Part: the side wall of a robot's lid, 1000 a year, two per robot. The same part serves both sides of the robot, turned round. It lies on the outside of the body, in the plane 125 mm from the middle. Use y along the body from mid-length and z from the ground.

The tub's wall ends at z 209 and has M4 threads at y ±66 and ±198, z 200. The roof runs from z 229.5 at y ±210 up to z 265.5 at y ±92 and is flat between. Its inner flanges have M3 threads at (±184.2, 230.6), (±114, 252) and (±54.5, 259). End lips have their inner faces at y ±209.

Stay clear of these on the tub: fan screw heads, 5.7 mm across, at (-154, 204.4) and (-122, 204.4); switch and inlet bezels up to z 201.5 for y -6 to 40 and 91 to 153; a 23 mm grommet at (173, 186); the end panels' screw heads, 7.6 mm across, at (±201.5, 177.2). The wall carries 25 N from the roof and must let air through. The wall must be earthed through its joints.

The roof already has flanges to screw to, so this wall needs no folds. It is a flat 1 mm DC01 blank, laser-cut and powder coated, with the paint kept off the screw seats so that the joints carry the earth.

The top edge follows the roof 0.3 mm below its flat, and the ends stop 0.5 mm short of the lips. The lower edge runs at z 204, overlapping the tub's wall by 5 mm and passing above the bezels. Only at the M4 screws does it come down: rounded tabs to z 192 at y ±66, and sloping corners at the ends that miss the grommet by nearly 3 mm. A notch 39 mm long and 4 mm high clears the two fan screw heads.

Two groups of eight slots, 2 x 19 mm, pass the air. Holes are 4.5 mm for M4 and 3.4 mm for M3.

The model, in CadQuery:

```python
"""Lid side."""

import math
import cadquery as cq

SHEET = 1
M3_HOLE = 3.4
M4_HOLE = 4.5
HALF_WIDTH, HALF_LENGTH = 125, 210
FAN_Y = 138
FAN_SIZE = 40
EAVE_Z = 229.5
ROOF_Z = 265.5
RIDGE_Y = 92
SLOPE = math.atan2(ROOF_Z - EAVE_Z, HALF_LENGTH - RIDGE_Y)
SLOPE_LENGTH = math.hypot(ROOF_Z - EAVE_Z, HALF_LENGTH - RIDGE_Y)
ROOF_SCREW_DOWN = 6.5
ROOF_SCREW_IN = 25
ROOF_SCREW_Y = 54.5
LID_EDGE_Z, LID_CORNER_Z, LID_CORNER_Y = 204, 183, 171
LID_SCREW_Y, LID_SCREW_Z = (-198, -66, 66, 198), 200
LID_VENT, LID_VENT_PITCH, LID_VENTS_AT = (2, 19), 5.5, [(-147, 224), (149.4, 220.2)]
BOTH = (1, -1)


def rounded(points, radius):
    """An outline through points with its corners rounded; a point may name its own radius, 0 for a sharp corner."""
    corners = [p[:2] for p in points]
    outline = cq.Sketch().polygon([*corners, corners[0]])
    for p in points:
        if r := p[2] if len(p) > 2 else radius:
            outline = outline.vertices(cq.selectors.NearestToPointSelector((*p[:2], 0))).fillet(r).reset()
    return outline


SLOPE_PLANE = cq.Plane((0, -HALF_LENGTH, EAVE_Z), (1, 0, 0), (0, -math.sin(SLOPE), math.cos(SLOPE)))
ROOF_SCREWS = [(side * y, z) for side in BOTH for y, z in [
    *[SLOPE_PLANE.toWorldCoords((0, up, -ROOF_SCREW_DOWN)).toTuple()[1:] for up in (ROOF_SCREW_IN, SLOPE_LENGTH - ROOF_SCREW_IN)],
    (-ROOF_SCREW_Y, ROOF_Z - ROOF_SCREW_DOWN)]]

end, notch = HALF_LENGTH - SHEET - 0.5, FAN_SIZE / 2 - 0.5
tabs = [p for y in LID_SCREW_Y[1:3] for p in ((y - 11, LID_EDGE_Z, 4), (y, LID_EDGE_Z - 20, 7.5), (y + 11, LID_EDGE_Z, 4))]
outline = rounded([(-end, LID_CORNER_Z - 2, 1.5), (-LID_CORNER_Y, LID_EDGE_Z), (-FAN_Y - notch, LID_EDGE_Z), (-FAN_Y - notch, LID_EDGE_Z + 4), (notch - FAN_Y, LID_EDGE_Z + 4),
                   (notch - FAN_Y, LID_EDGE_Z), *tabs, (LID_CORNER_Y, LID_EDGE_Z), (end, LID_CORNER_Z - 2, 1.5),
                   (end, EAVE_Z), (RIDGE_Y, ROOF_Z - 0.3), (-RIDGE_Y, ROOF_Z - 0.3), (-end, EAVE_Z)], 0.8)
vents = [(y + (i - 3.5) * LID_VENT_PITCH, z) for y, z in LID_VENTS_AT for i in range(8)]

result = (
    cq.Workplane("YZ", origin=(HALF_WIDTH, 0, 0))
    .placeSketch(outline).extrude(SHEET)
    .pushPoints(vents).rect(*LID_VENT).cutBlind(SHEET)
    .pushPoints([(y, LID_SCREW_Z) for y in LID_SCREW_Y]).circle(M4_HOLE / 2).cutBlind(SHEET)
    .pushPoints(ROOF_SCREWS).circle(M3_HOLE / 2).cutBlind(SHEET)
)
```
